This plate joins the two rods of a small air cylinder and carries the tool. Positions run from the tool face and from the rods' common plane.

- The rods are 6 mm across and 20 mm apart. Rod A may pass through; it ends 0.5 mm behind the tool face and has a flat for an M5 screw, 4 mm behind that face. Rod B ends 6.5 mm behind it, with an M3 thread in its end.
- The rods' pitch is set by their bearings and their lengths vary slightly. The plate must force neither.
- Tool threads: two M4, 35 mm apart in the rods' plane, and two M3, 35 mm apart, in each long edge.
- A stop 5.2 mm across strikes the rear midway between the rods, 5 mm off their plane, with 330 N.
- Room: 52 × 20 mm. Nothing may stand out of the tool face. 4,000 a year.

The plate is 44 × 15 × 8 mm, sawn from 6061-T6 bar with chamfered edges, so only four sides need milling. Anodising protects it.

Rod B sets the thickness: a 1.5 mm recess, 3.2 mm of plate under the screw's head and a 3.3 mm counterbore that sinks it. The recess is 6.2 mm across, so the rod finds its own pitch before it is tightened. Rod A slides through a 6 mm hole, and an M5 set screw from the long edge holds it on its flat, so a slight difference in length does no harm.

The rods' plane lies 1.5 mm off the middle, which keeps the stop's whole face on the plate, 1.4 mm from the edge. With the tool's load at the M4 threads, the blow bends the plate by 165 × 17.5 = 2,890 N mm. On 15 × 8²/6 = 160 mm³ that is 18 MPa.

The M3 edge holes run into the M4 threads. On the edge nearer the rods, an M3 screw more than 4 mm deep would meet the tool screw.

The model, in build123d:

```python
"""End plate. The tool face lies at z = 0; y runs from the plate's middle, not from the rods' plane."""

from build123d import *

ROD_NOMINAL, ROD_PITCH = 6, 20
ROD_Y = 1.5  # the rods lie 6 from the nearer long edge
ROD_XS = (-ROD_PITCH / 2, ROD_PITCH / 2)
PITCH = {3: 0.5, 4: 0.7, 5: 0.8}
TAP_LEAD = {thread: 1.5 * pitch for thread, pitch in PITCH.items()}  # a tap's tip goes so far past the full thread
BREAK = 0.2
CHAMFER = 0.3
PLATE_W, PLATE_H, PLATE_T, PLATE_CHAMFER = 44, 15, 8, 0.5
TOOL_PITCH, TOOL_THREAD, EDGE_THREAD = 35, 4, 3
TOOL_XS = (-TOOL_PITCH / 2, TOOL_PITCH / 2)
EDGE_DEPTH, BACK_EDGE_DEPTH = 5 + TAP_LEAD[3], PLATE_H / 2 - ROD_Y  # the pair in the edge nearer the rods is threaded right into the tool threads
SET_THREAD = 5
ROD_RECESS, RECESS_D = 1.5, 6.2  # rod B finds the bushings' pitch before it is tightened
CAP_HOLE_D, CAP_CBORE_D, CAP_CBORE_DEPTH = 3.4, 6, 3.3
UP = (Align.CENTER, Align.CENTER, Align.MIN)
DOWN = (Align.CENTER, Align.CENTER, Align.MAX)


def core(thread):
    """Diameter of the tap drill."""
    return thread - PITCH[thread]


def mouths(points, outward):
    """Places of holes on a face."""
    return Locations(*[Plane(point, z_dir=outward) for point in points])


def chamfered_hole(d, depth, edge=CHAMFER):
    """Cuts a flat-bottomed hole with a lead-in at the current places."""
    Hole(d / 2, depth)
    Cone(d / 2, d / 2 + edge, edge, align=DOWN, mode=Mode.SUBTRACT)


def threaded_hole(thread, depth):
    """Cuts a thread with its countersink at the current places."""
    chamfered_hole(thread, depth, BREAK)


rod_a, rod_b = ROD_XS
with BuildPart() as plate:
    Box(PLATE_W, PLATE_H, PLATE_T, align=UP)
    chamfer(plate.edges().filter_by(Axis.X), PLATE_CHAMFER)
    # Tool threads and the hole for rod A go through, with a lead-in at each end
    for z, way in ((0, -1), (PLATE_T, 1)):
        with mouths([(x, ROD_Y, z) for x in TOOL_XS], (0, 0, way)):
            threaded_hole(TOOL_THREAD, PLATE_T)
        with mouths([(rod_a, ROD_Y, z)], (0, 0, way)):
            chamfered_hole(ROD_NOMINAL, PLATE_T)
    # Rod B is pulled into its recess by a sunk cap screw
    with mouths([(rod_b, ROD_Y, PLATE_T)], (0, 0, 1)):
        chamfered_hole(RECESS_D, ROD_RECESS)
    with mouths([(rod_b, ROD_Y, 0)], (0, 0, -1)):
        Hole(CAP_HOLE_D / 2, PLATE_T)
        chamfered_hole(CAP_CBORE_D, CAP_CBORE_DEPTH)
    # Long edges: tool threads on one core hole, and the set screw
    for way, depth in ((-1, EDGE_DEPTH), (1, BACK_EDGE_DEPTH)):
        with mouths([(x, way * PLATE_H / 2, PLATE_T / 2) for x in TOOL_XS], (0, way, 0)):
            threaded_hole(EDGE_THREAD, depth)
            Hole(core(EDGE_THREAD) / 2, PLATE_H / 2 - way * ROD_Y)
    with mouths([(rod_a, -PLATE_H / 2, PLATE_T / 2)], (0, -1, 0)):
        threaded_hole(SET_THREAD, PLATE_H / 2 + ROD_Y)

result = plate.part
```
